- Covers the battery and electronics opening in the roof of an outdoor robot. It comes off for every service. 12 needed a year.
- Datum: middle of the opening.
- Opening: 628 × 248 mm with 6 mm corner radii, in a welded roof that may pull out of true by a millimetre or so.
- Six M4 threads at x -301, 0 and 301, y ±114, in sealed rivet nuts with closed ends. The holes for these are drilled after welding, to match the lid. Their 9 mm heads form hard stops 3.3 mm above the seat.
- A foam ring on the seat, 5 mm thick when free, must be squeezed down to those stops. It lies inside the screws.
- Two payload rails above leave 265 mm between them, and the lid should lift out there.
- It carries no payload. Rain, sun and bare hands.

A flat plate is enough, since the stops set the squeeze and the rails carry the payload. I choose 4 mm 5052-H32. It spans 301 mm between screws and weighs 624 × 244 × 4 mm³ × 2.7 g/cm³ = 1.6 kg. Whether the foam seals midway between screws is to be tested with water.

At 624 × 244 mm it leaves a 2 mm gap all round, which takes up the weld's pull on the opening. It also passes between the rails with 10.5 mm to spare on each side.

The screw holes are 5 mm for M4, so each screw can sit 0.5 mm off centre. They lie outside the foam ring, and the rivet nuts below them are closed, so water that gets down a hole stays outside the seal.

Laser cutting gives outline and holes in one go. The outline is chamfered by 0.4 mm on both faces, because people lift the lid by its edges.

The part in CadQuery (millimetres):

```python
"""Lid."""

import cadquery as cq

EDGE_BREAK = 0.4  # chamfer on the lid's outline, which hands meet
LID_L = 624
LID_W = 244
LID_R = 4
LID_T = 4
LID_SCREWS = [(i * 301, j * 114) for i in (-1, 0, 1) for j in (-1, 1)]
LID_HOLE = 5

lid = (
    cq.Workplane("XY")
    .box(LID_L, LID_W, LID_T, centered=(True, True, False))
    .edges("|Z")
    .fillet(LID_R)
    .faces("|Z")
    .edges()
    .chamfer(EDGE_BREAK)
    .faces(">Z")
    .workplane(origin=(0, 0, LID_T))
    .pushPoints(LID_SCREWS)
    .hole(LID_HOLE)
)

result = lid
```
